We're after the carrier that holds a rubber disc over a sprayer valve's seat. Heights are from the seat's top face, valve shut.

The seat is a ring, 5 mm inside and 6.8 mm outside, standing 0.7 mm above the floor of a 14 mm bore. The disc is 8 x 2.5 mm NBR and should be pressed about 0.35 mm into the ring. The lifting rod ends at 10.1 mm, 5.8 mm across, with a hole for an ISO 7050 2.9 x 16 countersunk screw from below.

The return spring is 13.4 mm outside and 10.6 mm inside. It pushes down with 39 N shut and 62 N after 8.9 mm of lift. Its upper end is fixed at 25.8 mm, and it needs at least 14.5 mm of length at full lift.

Liquid at 6.9 bar must get past the carrier. Worn discs are replaced by the user. Yearly need: 300,000.

The carrier does three jobs at three diameters. A 13.7 mm brim, 1.3 mm thick, runs in the bore and carries the spring; two flats, 12.2 mm apart, let liquid past. A 10.2 mm shoulder centres the spring. An 8.6 mm hub reaches up to the rod and ends in a socket 3.5 mm deep round its end.

The disc sits in a cup 2.05 mm deep, so 0.45 mm stands out and the seat can press 0.35 mm into it with the brim still 0.8 mm clear of the floor. The cup's lip is 7.6 mm across and grips the 8 mm disc without glue, so it can be prised out.

Behind the disc, the countersink takes the screw's 1.7 mm head to 0.1 mm under the cup's floor. A proud head would bulge the disc and push it out of the cup.

It is an acetal moulding from two plates, parted at the brim. The lip strips off the core, and the gate lies on one of the flats.

CAD program (OpenSCAD, mm):

```openscad
/* Poppet. Carries the seat seal, and the spring on its brim, which runs in the valve's 14 mm bore.
The solid's z runs up from the brim's underside, which lies 0.1 mm above the seat's top face with the valve shut.
SEAT_Z, FLANGE_Z, PIVOT_Z, NOSE_Z, POPPET_Z and STEM_Z are heights from the axis of the valve's tube. */

$fn = 96;
eps = 0.01;

DRAFT = 0.6;
STEM_X = 33;
FLANGE_Z = 11.6;
PIVOT_X = 58;
PIVOT_Z = 25;
SEAT_Z = -1.3;
CAP_H = 14.6;
HEX_H = 5;
COLLAR_GAP = 0.4;
SHUT = -5;
NOSE_Z = 43.45;
NOSE_TILT = 2.5;
LEDGE_Z = -2.3;
LEDGE_R = 14;
CROWN_X = 1;
ROD_D = 6.2;  // the lifting rod's thick end, and its draft on each side
ROD_DRAFT = 0.5;
BRIM_D = 13.7;
BRIM_AF = 12.2;
BRIM_H = 1.3;
CUP_D = 10.2;
HUB_D = 8.6;
HUB_H = 10;
SOCKET_H = 3.5;
SEAL_D = 8;
SEAL_T = 2.5;
SEAL_PROUD = 0.45;
SEAL_SQUEEZE = 0.35;
SEAL_GRIP = 0.4;
SCREW_D = 2.9;
SCREW_HEAD_D = 5.5;
SCREW_HEAD_H = 1.7;

// A point swung about the Y axis.
function swung(p, angle) = [
    p.x * cos(angle) + p.z * sin(angle),
    p.y,
    p.z * cos(angle) - p.x * sin(angle)
];

NOSE = [STEM_X - PIVOT_X, 0, NOSE_Z - PIVOT_Z];
CROWN = NOSE + swung([CROWN_X, 0, LEDGE_Z - LEDGE_R], NOSE_TILT);

// How far the valve's lever lifts the rod, swung so many degrees from where it locks the valve open.
function lift(swing) = swung(CROWN, swing).z - CROWN.z;

CUP_H = SEAL_T - SEAL_PROUD;
POPPET_Z = SEAT_Z + SEAL_PROUD - SEAL_SQUEEZE - lift(SHUT);
STEM_Z = POPPET_Z + HUB_H;
ROD_L = FLANGE_Z + CAP_H + HEX_H + COLLAR_GAP - STEM_Z;
ROD_END = ROD_D - 2 * ROD_L * tan(ROD_DRAFT);

function taper(length) = length * tan(DRAFT);

// A solid of revolution about Z from (r, z).
module turned(points) {
    rotate_extrude() polygon(points);
}

// The seal's cup, with a lip that keeps it in, and a countersunk hole that takes the ISO 7050 head below the cup's floor.
module poppet_bore() {
    cup = (SEAL_D - SEAL_GRIP) / 2;
    head = SCREW_HEAD_D / 2 + 0.1;
    hole = SCREW_D / 2 + 0.1;
    throat = CUP_H + SCREW_HEAD_H;
    turned([
        [0, -eps], [cup + 0.15, -eps], [cup + 0.15, 0], [cup, 0.3], [cup + 0.17, 0.9], [cup, CUP_H],
        [head, CUP_H], [head, throat - head + hole], [hole, throat], [hole, HUB_H + eps], [0, HUB_H + eps]
    ]);
}

module poppet() {
    brim = BRIM_D / 2;
    cup = CUP_D / 2;
    hub = HUB_D / 2;
    socket = ROD_END / 2 + 0.05;
    top = HUB_H + SOCKET_H;
    turned([
        [0, 0], [brim, 0], [brim, BRIM_H - 0.2], [brim - 0.2, BRIM_H], [cup, BRIM_H],
        [cup - 0.05, CUP_H + 1], [hub, CUP_H + 2.5],
        [hub - taper(top), top], [socket + taper(SOCKET_H), top], [socket, HUB_H], [0, HUB_H]
    ]);
}

// flats let the liquid past the brim
module flats() {
    for (y = [-BRIM_AF / 2 - 1, BRIM_AF / 2 + 1])
        translate([0, y, 0])
            cube([BRIM_D, 2, 3 * BRIM_H], center = true);
}

difference() {
    poppet();
    flats();
    poppet_bore();
}
```
